Above the puffer of an SF6 breaker pole hangs a fixed arcing pin, and it needs a support that keeps it on the puffer's axis. Heights count down from the underside of the 36 mm wide copper strap that feeds the pin: the pin's 18 mm shank runs to 30 mm, where a 26 mm collar begins, its tip ends at 92 mm, and the moving nozzle rises to 42 mm. The resin casing offers two ledges at 24 mm, 57 mm either side of the axis, each with an M6 threaded insert. Closing onto a 29 kA fault, with a peak of 78 kA, pushes the pin away from the strap's feed end with about 1.4 kN, centred 36 mm down; the gas carries arc by-products, and 1,200 supports are needed a year.

The support has to hold a live pin square and pass its side force to two ledges. Epoxy filled with alumina, gelled under pressure in a mould, gives body, bore and screw holes in one casting, and leaves 44.3 mm of resin between the bore and the screw holes. The usual silica filler is ruled out, since the arc by-products etch it.

The mould opens along the pin's axis and parts at the ears' underside. Resin shrinks onto its cores and would grip straight ones, so walls and holes have 0.5° of draft. This opens the bore from 18.3 mm at the collar to 18.8 mm at the strap, and the screw holes from 6.6 mm to 6.8 mm. Sharp corners where the ears meet the body would invite cracks, so the ears run into a rim that stands 3 mm out all round the body, with a 2 mm radius above and below it.

The body is 42 mm across and 30 mm high, the length between strap and collar. The pin is clamped against its two flat ends, so these keep it upright, and the bore need only centre it, at its 18.3 mm end. The collar ends at 38 mm, 4 mm short of the nozzle.

Two ears, 12 mm thick with 6.6 mm holes, sit on the ledges. The side force is 10⁻⁷ × 78,000² × ln(92/9) = 1.4 kN. It acts 12 mm below the ledges, and each ear can tip on its edge, 10 mm from its screw: 1.4 × 12 / (2 × 10) = 0.84 kN a screw, well within an M6.

The part in FreeCAD (millimetres):

```python
"""Arcing holder."""

import FreeCAD as App
import Part
from FreeCAD import Vector
from math import acos, cos, degrees, radians, sin


def polar(r, angle):
    return Vector(r * cos(radians(angle)), r * sin(radians(angle)), 0)


O = Vector(0, 0, 0)
SIDES = (-1, 1)
CLEAR = {3: 3.4, 4: 4.5, 5: 5.5, 6: 6.6, 8: 9, 10: 11, 12: 13.5, 16: 17.5}
PUFFER_Y = -32
UPPER_BAR_Z = (310, 550)
ARC_PIN_SHANK = 18
STRAP_RISE = 16
HOLDER_D = 42
HOLDER_H = 30
HOLDER_EAR_R = 10
HOLDER_EAR_T = 12
HOLDER_RIM = 3  # the ears' plate stands so far out round the body, which leaves room for the corner radii
CORNER_R = 2
CORE_DRAFT = 0.5  # degrees
SLOPE = sin(radians(CORE_DRAFT)) / cos(radians(CORE_DRAFT))
LEDGE_Z = 542
HOLDER_TOP, HOLDER_SCREWS = UPPER_BAR_Z[1] + STRAP_RISE, [(s * 57, PUFFER_Y) for s in SIDES]


def lever(left, right, ear_r, hub_r):
    """Round eyes at left, O and right, each joined to the next by tangents."""
    a = degrees(acos((hub_r - ear_r) / right.Length))
    right_low, right_high = right + polar(ear_r, -a), right + polar(ear_r, a)
    left_high, left_low = left + polar(ear_r, 180 - a), left + polar(ear_r, 180 + a)
    hub = [polar(hub_r, angle) for angle in (a, 180 - a, 180 + a, -a)]
    curves = [
        Part.Arc(right_low, right + polar(ear_r, 0), right_high),
        Part.LineSegment(right_high, hub[0]),
        Part.Arc(hub[0], polar(hub_r, 90), hub[1]),
        Part.LineSegment(hub[1], left_high),
        Part.Arc(left_high, left + polar(ear_r, 180), left_low),
        Part.LineSegment(left_low, hub[2]),
        Part.Arc(hub[2], polar(hub_r, -90), hub[3]),
        Part.LineSegment(hub[3], right_low),
    ]
    return Part.Face(Part.Wire([c.toShape() for c in curves]))


def cored(shape, d, foot, *places):
    """Moulded holes, d across at the foot and wider toward the strap."""
    for p in places:
        shape = shape.cut(Part.makeCone(d / 2 - SLOPE, d / 2 + (1 - foot) * SLOPE, 2 - foot, p + Vector(0, 0, foot - 1)))
    return shape


ledge, ears = LEDGE_Z - HOLDER_TOP, [Vector(x, 0, 0) for x, _ in HOLDER_SCREWS]

# The body is widest inside the ears' plate and narrows toward both ends
middle = ledge + HOLDER_EAR_T / 2
body = Part.makeCone(HOLDER_D / 2 - (middle + HOLDER_H) * SLOPE, HOLDER_D / 2, middle + HOLDER_H, Vector(0, 0, -HOLDER_H))
body = body.fuse(Part.makeCone(HOLDER_D / 2, HOLDER_D / 2 + middle * SLOPE, -middle, Vector(0, 0, middle)))
body = body.makeFillet(3, [e for e in body.Edges if e.CenterOfMass.z < -HOLDER_H + 0.01])
body = body.makeFillet(2, [e for e in body.Edges if e.CenterOfMass.z > -0.01])

# The ears' plate narrows upward from its underside, where the mould parts
sections = []
for z in (0, HOLDER_EAR_T):
    section = lever(ears[0], ears[1], HOLDER_EAR_R - z * SLOPE, HOLDER_D / 2 + HOLDER_RIM - z * SLOPE)
    section.translate(Vector(0, 0, ledge + z))
    sections.append(section.OuterWire)
part = body.fuse(Part.makeLoft(sections, True, True))

# The two circles where the plate meets the body
corners = [e for e in part.Edges
           if min(abs(e.CenterOfMass.z - z) for z in (ledge, ledge + HOLDER_EAR_T)) < 0.01
           and Vector(e.Vertexes[0].X, e.Vertexes[0].Y, 0).Length < HOLDER_D / 2]
part = part.makeFillet(CORNER_R, corners)

part = cored(part, ARC_PIN_SHANK + 0.3, -HOLDER_H, O)
part = cored(part, CLEAR[6], ledge, *ears)

result = part
Part.show(result)
```
